Two of these stand 10 mm apart, front and rear, and together make the pelvis between a toy robot's legs. The datum is the line of the M3 leg pivots. The stand-off nuts on the two legs bear on the pelvis at faces 23 mm apart, and the pivot studs end 5 mm from the middle. Inside each side lies a strip 9.6 mm wide, centred on the datum: at the front the leg's stud passes through it, and at the rear an M3 screw fixes it and a second such strip to the piece; along the middle, a 0.76 mm tie with M3 screws and 2.4 mm nuts joins them. A tight pivot of 0.25 N·m reaches each piece as 25 N up or down a side. Make 100,000 a year for indoor play.

The legs fix the outside width at 23 mm. A U with its web on top and its flanges down spans them and leaves the inside free for strips, nuts and a spanner.

The web's outer face is 9 mm above the pivots. Its inner face, 8.2 mm up, clears the side strips' 4.8 mm half width by 3.4 mm. The tie lies under the web, between those strips. The tie's nut reaches only about 3.2 mm from the middle, so it also misses the stud ends at 5 mm.

The flange holes are 3.3 mm, because the front piece turns on its studs and the rear one is made alike. The single web hole is the open 4 mm size. Stainless steel 430 of 0.76 mm is enough for 25 N, though not by much. Beside the flange hole the load makes only about 5 MPa, but the web bends as it carries it across to the other side. Clamped at the sides and at the tie, each half of 11.1 mm bears about 25 × 11.1 / 2 = 139 N·mm. On a section of 9.6 × 0.76² / 6 = 0.92 mm³ that is 150 MPa, against a yield of at least 205 MPa. It is stamped and bent in one die, then tumbled.

The part in build123d (millimetres):

```python
"""Pelvis bracket, drawn upside down: the web's outer face is z = 0, and the line of the pivots is z = 9."""

from build123d import *

PITCH = 10
HOLE = 4
FIT = 3.3  # a hole that turns on its screw or keys a piece on it; it lies under the head or nut
WIDTH = 9.6  # of every strip and bracket
T = 0.76  # all strips and brackets
BEND_R = 0.8
PELVIS_BRACKET = (23, 9, [FIT], [HOLE])


def row(count):
    """Places of so many holes on the pitch, centred on 0."""
    return [(k - (count - 1) / 2) * PITCH for k in range(count)]


def u_bracket(width, first, flange_holes, web_holes):
    """The web lies on z = 0 along x, and both flanges stand up."""
    last = first + (len(flange_holes) - 1) * PITCH
    height = last + WIDTH / 2
    with BuildPart() as bracket:
        with BuildSketch(Plane.XZ):
            with Locations((0, height)):
                RectangleRounded(width, 2 * height, BEND_R + T)
                RectangleRounded(width - 2 * T, 2 * (height - T), BEND_R, mode=Mode.SUBTRACT)
        extrude(amount=WIDTH / 2, both=True)
        with BuildSketch(Plane.YZ):
            SlotCenterToCenter(2 * last, WIDTH, rotation=90)
            for k, hole in enumerate(flange_holes):
                with Locations((0, first + k * PITCH)):
                    Circle(hole / 2, mode=Mode.SUBTRACT)
        extrude(amount=width, both=True, mode=Mode.INTERSECT)
        for x, hole in zip(row(len(web_holes)), web_holes):
            with Locations((x, 0, T)):
                Hole(hole / 2, T)
    return bracket.part


result = u_bracket(*PELVIS_BRACKET)
```
